Needed: 20 a year of a disc that turns eight thin water jets into an umbrella of cooling spray over a firefighting robot.

- Datum: the shoulder that the disc sits on, 18 mm across. A 12 mm stem rises 30 mm from it, threaded M12 at the top.
- A dome nut holds the disc. It is threaded 14.4 mm deep, and at least 10 mm must engage.
- The jets rise at 45°, evenly spaced, and would cross the shoulder's level 19 mm from the axis.
- Together they carry 40 L/min at 37 m/s.
- The spray should leave all round, slightly below level, so that it falls on the robot and not beyond it.
- Radiant heat, water, and knocks from hoses.

The underside does the work. It is flat to 50 mm across, so the jets land on it 6 mm inside the edge of the flat and spread. From there it droops 3 mm to the rim, a slope of 13°, which sends the sheet out slightly downward. The rim is 78 mm across.

The disc stops the water's rise and turns it 13° downward, so the water pushes up with 0.66 kg/s × 37 × (sin 45° + sin 13°) = 23 N. That is little, so strength isn't the question; knocks are. The plate is therefore 4 mm thick at the rim and thickens to 7 near the hub.

The stem sets the hub's height. Above 20 mm the nut has too little thread, and below 15.6 its dome meets the stem's end. I make it 19, which leaves 11 mm of thread.

It is turned from 6061 bar: first the dished side with the 12.5 mm bore, then the top. Tumbling takes off the burrs. It has no coating.

The model, in FreeCAD:

```python
"""Mist disc."""

import FreeCAD as App
import Part
from FreeCAD import Vector

MIST_DISC_D = 78
MIST_DISC_H = 19
MIST_DROOP = 3


def turn(corners):
    """Revolves a half section given as (diameter, z) corners about the z axis."""
    points = [Vector(d / 2, 0, z) for d, z in corners]
    face = Part.Face(Part.makePolygon(points + points[:1]))
    return face.revolve(Vector(0, 0, 0), Vector(0, 0, 1), 360)


def make_mist_disc():  # the jets spread on its dished underside, and leave the rim as an umbrella of spray
    return turn([(12.5, 0), (50, 0), (MIST_DISC_D - 2, -MIST_DROOP), (MIST_DISC_D, -MIST_DROOP), (MIST_DISC_D, 1), (30, 7), (22, MIST_DISC_H), (12.5, MIST_DISC_H)])


result = make_mist_disc()
Part.show(result)
```
